Background: two sealed electronics cylinders lie side by side in a flooded hull, on a pair of cross supports. The supports also carry an emergency weight slung beneath.

Measured from the hull's axis, across and up:

- Cylinders: 250 mm diameter, axes at ±140, −40, about 35 kg each, hard-anodised. Each has one 10 mm recess, 5.5 deep, in its lowest line above the forward support, by which it must be located.
- A clamp bar above them is drawn down by one M10 rod on the centre line.
- Rails: vertical faces at ±294, with 11 mm holes at ±22.
- Weight beam: butts against the support's face, M10 threads at ±28, −188; 42 kg on two supports.
- An 8 mm cable passes through at 0, −226.
- Skin: 339 mm inside radius.
- All loads doubled for a moving deck, 1.1 kN per support. Sea water.
- Twelve a year.

The load is small, 1.1 kN, so the material is chosen for the sea and for the anodised cylinders: HDPE, milled from 40 mm plate.

Two half-round seats leave a ridge between the cylinders, 30 mm wide at its top. The clamp rod goes down through it to a barrel nut 72 mm deep, where the ridge has widened to 76 mm and a 16 mm cross hole costs little. Barrel nuts also take the rail screws, since HDPE holds threads badly. The ears there are 29 mm wide, which leaves 4 mm between nut and cylinder side. The screw holes, 32 mm deep, break through those 4 mm, so the rail screws must reach 25 to 29 mm into the ear: through the nut, but short of the cylinder. At 32 mm the lower ones would press on its anodising.

A 9.9 mm hole, 19 deep, at the bottom of each seat takes a 10 mm peg that stands 5 mm proud into the cylinder's recess; only the forward support gets pegs. Below the seats the plate stays full to a radius of 335. The beam's two bolts and a 24 mm cable hole pass through it.

The part in FreeCAD (millimetres):

```python
"""Electronics saddle."""

import math
import FreeCAD as App
import Part
from FreeCAD import Vector

RAIL_Y = 294
RAIL_H = 100
RAIL_BOLT_Z = 22
BAR_T = 20
BAR_BOLT = 28
BARREL_D, BARREL_DEPTH = 16, 17  # barrel nuts carry the threads in plastic and laminate
CAN_D = 250
CAN_Y = 140
CAN_Z = -40
CAN_PEG = (10, 24)
PEG_PROUD = 5
SADDLE_T = 40
SADDLE_R = 335
CLAMP_NUT_DEPTH = 72
WEIGHT_TOP = -255
RELEASE_H = 56
RELEASE_PLAY = 1
CLEAR = {3: 3.4, 4: 4.5, 5: 5.5, 6: 6.6, 8: 9, 10: 11, 12: 13.5, 16: 17.5}
SIDES = (1, -1)

X, Y, Z = Vector(1, 0, 0), Vector(0, 1, 0), Vector(0, 0, 1)


def drill(seat, d, depth):
    """Cutter for a hole. The seat is its mouth and the direction out of the piece."""
    point, out = seat
    return Part.makeCylinder(d / 2, depth + 1, point + out, out * -1)


def drill_across(x, y, d, thickness):
    """Cutter for a hole right through a plate that is centred on z = 0."""
    return Part.makeCylinder(d / 2, thickness + 2, Vector(x, y, -thickness / 2 - 1))


def barrel_holes(nuts, thickness):
    """Across a plate, for the barrel nuts at these places."""
    return [drill_across(nut.x, nut.y, BARREL_D, thickness) for nut in nuts]


RAIL_SEATS = [(Vector(side * RAIL_Y, z, 0), X * side) for side in SIDES for z in (RAIL_BOLT_Z, -RAIL_BOLT_Z)]

LINK_PIN_Z = RELEASE_PLAY + RELEASE_H / 2
RELEASE_BEAM_Z = WEIGHT_TOP + RELEASE_PLAY + RELEASE_H


def can_saddle_outline(z):
    top = RAIL_H / 2
    low = -math.sqrt(SADDLE_R**2 - RAIL_Y**2)
    outer = CAN_Y + CAN_D / 2
    inner = CAN_Y - CAN_D / 2
    can_bottom = CAN_Z - CAN_D / 2

    def line(a, b):
        return Part.LineSegment(Vector(*a, z), Vector(*b, z)).toShape()

    def arc(a, b, c):
        return Part.Arc(Vector(*a, z), Vector(*b, z), Vector(*c, z)).toShape()

    return Part.Face(Part.Wire([
        line((RAIL_Y, top), (RAIL_Y, low)),
        arc((RAIL_Y, low), (0, -SADDLE_R), (-RAIL_Y, low)),
        line((-RAIL_Y, low), (-RAIL_Y, top)),
        line((-RAIL_Y, top), (-outer, top)),
        line((-outer, top), (-outer, CAN_Z)),
        arc((-outer, CAN_Z), (-CAN_Y, can_bottom), (-inner, CAN_Z)),
        line((-inner, CAN_Z), (inner, CAN_Z)),
        arc((inner, CAN_Z), (CAN_Y, can_bottom), (outer, CAN_Z)),
        line((outer, CAN_Z), (outer, top)),
        line((outer, top), (RAIL_Y, top)),
    ]))


CLAMP_SEAT = (Vector(0, CAN_Z, 0), Y)
PEG_SEATS = [(Vector(side * CAN_Y, CAN_Z - CAN_D / 2, 0), Y) for side in SIDES]
CAN_SADDLE_NUTS = [point - out * BARREL_DEPTH for point, out in RAIL_SEATS]
CAN_SADDLE_NUTS.append(Vector(0, CAN_Z - CLAMP_NUT_DEPTH, 0))
RELEASE_CABLE_Z = WEIGHT_TOP + LINK_PIN_Z
CAN_SADDLE_HOLES = [
    *[drill_across(side * BAR_BOLT, RELEASE_BEAM_Z + BAR_T / 2, CLEAR[10], SADDLE_T) for side in SIDES],
    drill_across(0, RELEASE_CABLE_Z, 24, SADDLE_T),
    *barrel_holes(CAN_SADDLE_NUTS, SADDLE_T),
    *[drill(seat, CLEAR[10], 32) for seat in RAIL_SEATS],
    drill(CLAMP_SEAT, CLEAR[10], CLAMP_NUT_DEPTH + 16),
    *[drill(seat, CAN_PEG[0] - 0.1, CAN_PEG[1] - PEG_PROUD) for seat in PEG_SEATS],
]

result = can_saddle_outline(-SADDLE_T / 2).extrude(Z * SADDLE_T)
for hole in CAN_SADDLE_HOLES:
    result = result.cut(hole)

Part.show(result)
```
